Each of a robot's two antennas is swung by a small servo (0.21 N m at stall, 0.042 N m lasting) and must reach at least 150 mm from the shaft, look lively and spring back when a hand knocks it. Its root lies flat on a hub, round a 2.5 mm screw on the shaft's axis, then in a straight radial groove 1.5 mm wide that is covered out to 19 mm. The other antenna's hub is 109 mm away, 22 mm across, and stands up to 4.7 mm above the plane of the root's middle, on the side away from the head; the antenna has to sweep over it. The head's back, which it sweeps over too, lies 4 mm to the other side of that plane. A soft silicone cap with a 1.1 mm bore is stretched over the antenna's last 11 mm and covers the cut end. The robots live indoors, and 20,000 antennas are needed a year.

One spring-steel wire, 1.3 mm thick, does it all and comes fully shaped off a wire bender. It is then stress-relieved and blackened.

The root is an eye round the screw, bent at a 2.6 mm mean radius, so a pull can't draw it out. Beyond the hub's cover the wire leans 5° away from the head. At the other hub's near edge, 98 mm out, its underside is then 6 mm above the root's plane, 1.3 mm clear of the hub's highest point. A flat wire would hit it.

Give comes from a coil of eight turns, 10.3 mm across outside, starting about 44 mm out. It dips 1.2 mm below the root's plane there, which leaves 2.8 mm to the head's back. With 0.5 N at the tip, 173 mm out, the coil turns by about 30°, and the straight wire alone only by about 12°. Stress at the cover's edge is 0.5 N × 154 mm / 0.216 mm³ = 360 MPa, low for spring steel.

The wire weighs about 4 g. Held level it asks for some 0.003 N m, far below the servo's lasting torque.

The part in CadQuery (millimetres):

```python
"""Antenna."""

import math
import cadquery as cq

WIRE, WIRE_BEND, STEM, ANTENNA_LENGTH = 1.3, 2.6, 41, 173
RAKE, RAKE_AT, RAKE_R = 5, 21, 13  # each wire leans back, to pass behind the other's hub
COIL_R, COIL_PITCH, COIL_TURNS = 4.5, 2.7, 8


def around(radius, angle):
    """The point at that radius, so many degrees from -y toward +x."""
    return cq.Vector(radius * math.sin(math.radians(angle)), -radius * math.cos(math.radians(angle)), 0)


EYE_BEND = 270
NECK_BEND = 60
COIL_LOW, COIL_HIGH = STEM + WIRE_BEND, STEM + WIRE_BEND + COIL_TURNS * COIL_PITCH
COIL_BEHIND = WIRE_BEND * (math.sqrt(2) + 1) - COIL_R  # the coil's axis lies this far behind the stem
RAKED = (
    cq.Location(cq.Vector(0, RAKE_AT, RAKE_R))
    * cq.Location(cq.Vector(0, 0, 0), cq.Vector(1, 0, 0), RAKE)
    * cq.Location(cq.Vector(0, -RAKE_AT, -RAKE_R))
)


def coil_lead(y, side):
    """Between the stem's bend and the back of the coil."""
    out = cq.Vector(side, 0, 1).normalized()
    return (
        cq.Vector(0, y, 0) + out * WIRE_BEND,
        out,
        cq.Vector(side * WIRE_BEND, y, WIRE_BEND * math.sqrt(2)),
        cq.Vector(0, y, COIL_BEHIND + COIL_R),
    )


up = cq.Vector(0, 1, 0)
rise = cq.Vector(2 * math.pi * COIL_R, COIL_PITCH, 0).normalized()
rake_start, stem_end = cq.Vector(0, RAKE_AT, 0), cq.Vector(0, STEM, 0)

start, out, middle, back = coil_lead(COIL_LOW, -1)
whip = [
    cq.Edge.makeLine(rake_start, stem_end),
    cq.Edge.makeTangentArc(stem_end, up, start),
    cq.Edge.makeSpline([start, middle, back], tangents=[out, rise]),
]
for turn in range(COIL_TURNS):
    plane = cq.Plane((0, COIL_LOW + turn * COIL_PITCH, COIL_BEHIND), (0, 0, 1), (0, 1, 0))
    whip += cq.Wire.makeHelix(COIL_PITCH, COIL_PITCH, COIL_R).moved(plane.location).Edges()
end, out, middle, back = coil_lead(COIL_HIGH, 1)
coil_end = cq.Vector(0, COIL_HIGH + WIRE_BEND, 0)
whip += [
    cq.Edge.makeSpline([back, middle, end], tangents=[rise, -out]),
    cq.Edge.makeTangentArc(end, -out, coil_end),
    cq.Edge.makeLine(coil_end, cq.Vector(0, ANTENNA_LENGTH, 0)),
]

eye_start, eye_end = around(WIRE_BEND, -120), around(WIRE_BEND, -120 + EYE_BEND)
neck_end = cq.Vector(0, 2 * WIRE_BEND * math.sin(math.radians(NECK_BEND)), 0)
raked_start = cq.Vector(*(RAKED * cq.Location(rake_start)).toTuple()[0])
wire = cq.Wire.assembleEdges(
    [
        cq.Edge.makeThreePointArc(eye_start, around(WIRE_BEND, -120 + EYE_BEND / 2), eye_end),
        cq.Edge.makeTangentArc(eye_end, around(1, -120 + EYE_BEND + 90), neck_end),
        cq.Edge.makeLine(neck_end, rake_start),
        cq.Edge.makeTangentArc(rake_start, up, raked_start),
    ]
    + [edge.moved(RAKED) for edge in whip]
)

result = (
    cq.Workplane(cq.Plane(eye_start, eye_start, cq.Vector(-0.5, -math.sqrt(0.75), 0)))
    .circle(WIRE / 2)
    .sweep(wire, isFrenet=True, transition="transformed")
)
```
